Upper housing of a bench titrator. It covers drive and electronics, carries the key panel and sheds spilled acids, alkalis and alcohols. Datum: x from the middle, y from the panel's nose, z from the bench.

- Sits on a frame plate at z 119, with M4 threads at (±18, 149), (±63, 178) and (±63, 232).
- A removable dosing unit slides on at z 122. The post of its latch stands on the deck, screwed to M3 threads in the frame plate at (-53, 137.5) and (-43, 137.5).
- An RFID board hangs under the deck at z 111, on two 2.9 mm tapping screws at (±33, 258).
- A 15 mm rod rises at (0, 124) between 8 mm posts at x ±18. A flat rubber seal, underside at z 140, wipes it.
- An 11.9 mm shaft turns at (-53, 157), with an O-ring of 1.5 mm cord on a 9.8 mm groove floor.
- The panel leans 30 degrees from upright, nose at z 53. It takes a backing plate 141 x 103.5 x 1.2, flush, under a glued film 149 x 117.5. A display of 77 x 60, its middle 91 up the panel from the nose, 11 key switches and the backing plate's four M3 studs need openings.
- The lower housing's side walls end at z 106.4, and a tongue on their inner side runs on to z 110. From y 242 a rear cover takes their place, with a tongue up to z 111.4. These walls must not give when gripped.
- 1,500 a year.

Spilled reagents and 1,500 a year point to moulded polypropylene. Walls are 3 mm with 0.6 degrees of draft.

The mould opens straight up. A recess square to the leaning panel would need a slide, so the recess for the backing plate and the key openings run out upright at their upper side. Round the recess at least 3.7 mm of land remains for the film's adhesive. Common adhesives don't hold on polypropylene, so the land is flame-treated and the adhesive is an acrylic one for low-energy plastics.

Liquid must not stand against the rod's seal. The rod rises from a gutter 58 mm wide with its floor at z 136, open toward the deck, and the seal sits on a pedestal 4 mm higher. The turning shaft gets a 12.2 mm bore. That leaves 1.2 mm for the 1.5 mm cord, a squeeze of 20 %.

Along the lower edge a lip overlaps the tongues of lower housing and rear cover. Five ribs a side, 2 mm thick, stand behind these tongues, four at the housing and one at the cover, and keep a grip from pushing them in.

The part in build123d (millimetres):

```python
"""Hood."""

from collections import namedtuple
from functools import cache
from math import cos, radians, sin, tan
from build123d import *

Case = namedtuple("Case", "half length nose_z deck_z band_z head_depth plinth_y gap rebate")  # gap: the level seam under the hood; rebate: the height of the room for the tongues
BASE = Case(half=76.5, length=288, nose_z=53, deck_z=122, band_z=107, head_depth=116, plinth_y=58, gap=0.6, rebate=5)  # its hood seats on the frame, and stays clear of the tub
STIRRER = Case(half=67, length=217, nose_z=49, deck_z=66, band_z=48, head_depth=82, plinth_y=51, gap=0.2, rebate=3.2)
TILT = 30  # of the panel from upright; chin and back slope stand square to it
WALL, DRAFT, SEAM, EDGE_R = 3, 0.6, 0.2, 1
INSIDE_R = 1.5
LAP, LIP = 3, 1.3  # at each seam a tongue reaches behind the other wall's lip
KEEPER_YS, KEEPER_X, KEEPER_T, KEEPER_Z = (172, 192, 212, 232, 252), 68.8, 2, 102  # ribs of the hood hold the tongues from inside
TUB_RIM_Z = 21.5
HEAD_FOOT_Z = 18
HEAD_TOP_Z, HEAD_LENGTH = 172, 142
COVER_Y = 242
LEAD_IN = 0.4
WELL_D = 9
BOSS_D = {2.9: 6.5, 3.5: 7.5}  # bosses and pilot holes by tapping screw
PILOT_D = {2.9: 2.3, 3.5: 2.8}
CLEAR_D = {3: 3.4, 4: 4.5, 3.5: 4}
DISPLAY = (77, 60, 8)
DISPLAY_Y = 91
PAD_Y = 38
SIDE_KEYS = [(-60, 48), (-39.5, 48), (39.5, 48), (60, 48), (39.5, 28), (60, 28)]
ARROW_R = 14.5
KEYS = [*SIDE_KEYS, (0, PAD_Y), (ARROW_R, PAD_Y), (-ARROW_R, PAD_Y), (0, PAD_Y + ARROW_R), (0, PAD_Y - ARROW_R)]
KEY_HOLE_D = 5
BACKING_HALF, BACKING_Y, BACKING_T = 70.5, (15.5, 119), 1.2  # the plate that carries the film; round it the film seals on the hood
PANEL_STUDS = [(x, y) for x in (-50, 50) for y in (PAD_Y, 113)]
AXIS_Y = 124
HOOD_SCREWS = [(-18, 149), (18, 149)]
ANCHORS = [(-18, AXIS_Y), (18, AXIS_Y)]
ANCHOR_SHANK_D = 8
GUTTER_HALF, GUTTER_Y, GUTTER_Z = 29, 110.5, 136
PEDESTAL, PEDESTAL_R, PEDESTAL_Z, PUSH_WAY_D = (50, 20), 9, 140, 16
LATCH_BAY_XS = (-62, -38.5)
COUPLING_WAY_D = 12.2
VALVE_AT = (-53, 157)
BUTTON_T = 3.5
BUTTON_X = -75
BUTTON_TRAVEL = 4
BUTTON_BOSS = (8, 10.5)
LATCH_POST_Y = 133
LATCH_POST_X = BUTTON_X + BUTTON_T + BUTTON_BOSS[1] + BUTTON_TRAVEL
LATCH_SCREWS = [(LATCH_POST_X + x, LATCH_POST_Y + 4.5) for x in (4, 14)]
STUDS = [(x, y) for x in (-63, 63) for y in (178, 232)]
Board = namedtuple("Board", "xs ys holes")
RFID = Board((-38, 38), (-16, 16), [(-33, 0), (33, 0)])
TAG_Y = 258
RFID_Z = 111
SEAT_YS = (181, 284)
ADD, CUT, KEEP = Mode.ADD, Mode.SUBTRACT, Mode.INTERSECT
FAR = 400
PANEL = Plane(origin=(0, 0, BASE.nose_z), x_dir=(1, 0, 0), z_dir=(0, -cos(radians(TILT)), sin(radians(TILT))))
REAR = Plane(origin=(0, 0, 0), x_dir=(1, 0, 0), z_dir=(0, -1, 0))  # x and z as drawn, heights toward the front


def lean(height, angle=DRAFT):
    return abs(height) * tan(radians(angle))


def both(half):
    return (-half, half)


def around(middle, size):
    return (middle - size / 2, middle + size / 2)


def grown(span, by):
    return (span[0] - by, span[1] + by)


def shifted(points, by):
    return [(x + by[0], y + by[1]) for x, y in points]


def rectangle(xs, ys, z=0, radius=0, on=Plane.XY):
    with BuildSketch(on.offset(z)) as plan:
        with Locations((sum(xs) / 2, sum(ys) / 2)):
            if radius:
                RectangleRounded(xs[1] - xs[0], ys[1] - ys[0], radius)
            else:
                Rectangle(xs[1] - xs[0], ys[1] - ys[0])
    return plan.sketch


def block(xs, ys, zs, radius=0, draft=0, mode=ADD, on=Plane.XY):
    """A rectangle at zs[0], carried to zs[1]; draft narrows it on the way."""
    if not draft:
        return extrude(rectangle(xs, ys, zs[0], radius, on), zs[1] - zs[0], dir=on.z_dir, mode=mode)
    less = lean(zs[1] - zs[0], draft)
    return loft([rectangle(xs, ys, zs[0], radius, on), rectangle(grown(xs, -less), grown(ys, -less), zs[1], radius and radius - less, on)], ruled=True, mode=mode)


def rounds(places, d, zs, draft=0, mode=ADD, on=Plane.XY):
    """Pins, bosses or holes of diameter d at zs[0], carried to zs[1]; draft narrows them on the way."""
    height = abs(zs[1] - zs[0])
    radii = (d / 2, d / 2 - lean(height, draft))[::1 if zs[1] > zs[0] else -1]
    planes = [Plane(on.from_local_coords((x, y, min(zs))), on.x_dir, on.z_dir) for x, y in places]
    add([Solid.make_cone(*radii, height, p) if draft else Solid.make_cylinder(d / 2, height, p) for p in planes], mode=mode)


def holes(places, d, zs, draft=0, on=Plane.XY):
    rounds(places, d, zs, draft, CUT, on)


def prism(points, span, on=Plane.YZ, mode=ADD):
    """A polygon carried across span; on the side plane its points are (y, z) and span is in x."""
    with BuildSketch(on.offset(span[0])) as outline:
        with BuildLine():
            Polyline(*points, close=True)
        make_face()
    return extrude(outline.sketch, span[1] - span[0], dir=on.z_dir, mode=mode)


def seats(places, d, zs):
    """Fitted bores with a lead-in at their mouth, zs[0]."""
    holes(places, d, zs)
    holes(places, d + 2 * LEAD_IN, (zs[0], zs[0] + (LEAD_IN if zs[1] > zs[0] else -LEAD_IN)), 45)


def screw_bosses(places, size, zs, through=0):
    """Cored bosses for tapping screws, from the root at zs[0] to the face at zs[1]."""
    rounds(places, BOSS_D[size], zs[::-1], -DRAFT)
    holes(places, PILOT_D[size], (zs[1], zs[0] + through), 0.55)


def head_point(case, up, deep):
    """(y, z) of a point that lies up the panel from the nose, and deep behind it."""
    s, c = sin(radians(TILT)), cos(radians(TILT))
    return (up * s + deep * c, case.nose_z + up * c - deep * s)


def on_face(case, deep, z):
    """(y, z) at height z on a plane parallel to the panel."""
    return (deep / cos(radians(TILT)) + (z - case.nose_z) * tan(radians(TILT)), z)


def on_slope(case, up, z):
    """(y, z) at height z on a plane square to the panel."""
    return (up / sin(radians(TILT)) - (z - case.nose_z) / tan(radians(TILT)), z)


def half_at(case, z):
    return case.half - (z - HEAD_FOOT_Z) * tan(radians(DRAFT))


def rear_at(case, z):
    return case.length - lean(z - case.band_z)


def between_sides(case, inset):
    """Keeps what lies between the hood's drafted sides."""
    prism([(way * (half_at(case, z) - inset), z) for way, z in ((-1, 0), (1, 0), (1, FAR), (-1, FAR))], both(FAR), REAR, KEEP)


def hood_rim(case):
    """The hood's lower edge in side view, from the nose to the rear."""
    return [(0, case.nose_z), on_slope(case, 0, HEAD_FOOT_Z), on_face(case, case.head_depth, HEAD_FOOT_Z), on_face(case, case.head_depth, case.band_z), (case.length, case.band_z)]


def hood_crown(case, inset):
    """The hood's top in side view, from the rear to the front."""
    deck, top = case.deck_z - inset, HEAD_TOP_Z - inset
    head = [on_slope(case, HEAD_LENGTH - inset, deck), on_slope(case, HEAD_LENGTH - inset, top), on_face(case, inset, top)] if case is BASE else [on_face(case, inset, deck)]
    return [(rear_at(case, deck) - inset, deck), *head]


@cache
def hood_body(case):
    with BuildPart() as body:
        prism(hood_rim(case) + hood_crown(case, 0), both(FAR))
        between_sides(case, 0)
        if case is BASE:
            fillet([e for e in body.edges() if e.center().Z > case.deck_z + 1 and not (abs(e.center().X) > 1 and e.center().Y > 80) or e.center().Y < 40 and e.center().Z > case.nose_z + 1], EDGE_R / 2)
        else:
            fillet([e for e in body.edges() if e.center().Z > case.nose_z + 1], EDGE_R)
    return body.part


def lap_step_z(case):
    """Below this the tub stands so far inside the head's cheeks that they need no rebate."""
    return (TUB_RIM_Z + case.band_z) / 2 + 1


def rebate(case, inset):
    """What lies behind the hood's lip, along its slanted, level and rear edges; with an inset, the room for a tongue."""
    deep, top, front = case.head_depth - LAP - SEAM + inset, case.band_z + case.rebate - inset, on_face(case, case.head_depth + inset, lap_step_z(case))[0]
    corner = (front, case.nose_z + (front - on_face(case, deep, case.nose_z)[0]) / tan(radians(TILT)))
    with BuildPart() as room:
        prism([(front - lean(corner[1] - 1), 1), corner, on_face(case, deep, top), (rear_at(case, top) - LIP - inset, top), (case.length + lean(case.band_z - 1) - LIP - inset, 1)], both(FAR))
        between_sides(case, LIP + inset)
    return room.part


@cache
def hood_room(case):
    with BuildPart() as room:
        prism([on_face(case, WALL, 1), (case.length - WALL + lean(case.band_z - 1), 1), *hood_crown(case, WALL)], both(FAR))
        between_sides(case, WALL)
        if case is STIRRER:  # round inside corners, which run out above the tub's chin
            fillet([e for e in room.edges() if e.center().Z > 2], INSIDE_R)
            with BuildPart():
                prism([on_face(case, WALL, 1), on_slope(case, WALL + 1, 1), head_point(case, WALL + 1, WALL)], both(FAR))
                between_sides(case, WALL)
        add(rebate(case, 0))
    return room.part


def panel_opening(xs, ys, deep):
    """A recess or window in the hood's front wall. Its upper side runs out upright, so that the mould needs no slide."""
    ramp = deep * tan(radians(91 - TILT))
    loft([rectangle(xs, ys, -deep, on=PANEL), rectangle(grown(xs, 0.04 * deep), (ys[0], ys[1] + ramp), 0, on=PANEL)], ruled=True, mode=CUT)


def slope_pockets(wall, mode):
    """The gutter round the push rod, the bay for latch post and valve coupling, and two screw wells."""
    wells = [(around(x, WELL_D), y - WELL_D / 2, BASE.deck_z, 4) for x, y in HOOD_SCREWS]
    for xs, front, floor, radius in [(both(GUTTER_HALF), GUTTER_Y, GUTTER_Z, 6), (LATCH_BAY_XS, LATCH_POST_Y - 0.5, BASE.deck_z, 1), *wells]:
        block(grown(xs, wall), (front - wall, SEAT_YS[0] + wall), (floor - wall, HEAD_TOP_Z), radius + wall, -DRAFT, mode)


def pedestal(inset, zs, mode=ADD):
    """The deck seal's seat, which stands clear of what runs down the gutter."""
    block(around(0, PEDESTAL[0] - 2 * inset), around(AXIS_Y, PEDESTAL[1] - 2 * inset), zs, PEDESTAL_R - inset, -DRAFT, mode)


def keepers():
    """Ribs that hang from the deck, inside the tongues of tub and cover; their feet lead those in."""
    under, top, knee, wall = BASE.deck_z - WALL, BASE.band_z + BASE.rebate, BASE.band_z - LAP, half_at(BASE, BASE.band_z) - WALL
    with BuildPart() as ribs:
        for y in KEEPER_YS:
            block((0, BASE.half), around(y, KEEPER_T), (under, KEEPER_Z), draft=DRAFT)
        prism([(KEEPER_X, under), (KEEPER_X + lean(under - KEEPER_Z), KEEPER_Z), (wall - 2, KEEPER_Z), (wall - SEAM - lean(top - knee), knee), (wall - SEAM, top), (wall + 1, top), (wall + 1, under)], both(FAR), REAR, KEEP)
        mirror(about=Plane.YZ)
    return ribs.part


DISPLAY_OPENING = (around(0, DISPLAY[0] + 1), around(DISPLAY_Y, DISPLAY[1] + 1))

under = BASE.deck_z - WALL
with BuildPart() as hood:
    add(hood_body(BASE))
    add(hood_room(BASE), mode=CUT)
    slope_pockets(WALL, ADD)
    screw_bosses(shifted([(x, -y) for x, y in RFID.holes], (0, TAG_Y)), 2.9, (under, RFID_Z), through=1)
    add(hood_body(BASE), mode=KEEP)
    add(keepers())
    slope_pockets(0, CUT)
    pedestal(0, (PEDESTAL_Z, GUTTER_Z))
    pedestal(WALL - 0.5, (PEDESTAL_Z - WALL, GUTTER_Z - WALL), CUT)
    holes([(0, AXIS_Y)], PUSH_WAY_D, (GUTTER_Z - WALL, PEDESTAL_Z))
    holes(ANCHORS, ANCHOR_SHANK_D + 0.6, (GUTTER_Z - WALL, PEDESTAL_Z))
    holes(HOOD_SCREWS + STUDS, CLEAR_D[4], (under, BASE.deck_z))
    holes(LATCH_SCREWS, CLEAR_D[3], (under, BASE.deck_z))
    seats([VALVE_AT], COUPLING_WAY_D, (under, BASE.deck_z))
    panel_opening(both(BACKING_HALF + SEAM), grown(BACKING_Y, SEAM), BACKING_T)  # for backing plate, display, keys and studs
    block(*DISPLAY_OPENING, (-WALL, 0), mode=CUT, on=PANEL)  # square at the top, where the film needs its land
    for places, size in ((KEYS, KEY_HOLE_D), (PANEL_STUDS, CLEAR_D[3])):
        for x, y in places:
            panel_opening(around(x, size), around(y, size), WALL)
    with BuildPart(mode=CUT):  # the rear cover's seam runs on across the band
        block(both(FAR), around(COVER_Y, 0.8), (BASE.band_z, HEAD_TOP_Z))
        prism([(way * (half_at(BASE, z) - 0.5), z) for way, z in ((-1, 0), (1, 0), (1, BASE.deck_z - 0.5), (-1, BASE.deck_z - 0.5))], both(FAR), REAR, CUT)

result = hood.part
```
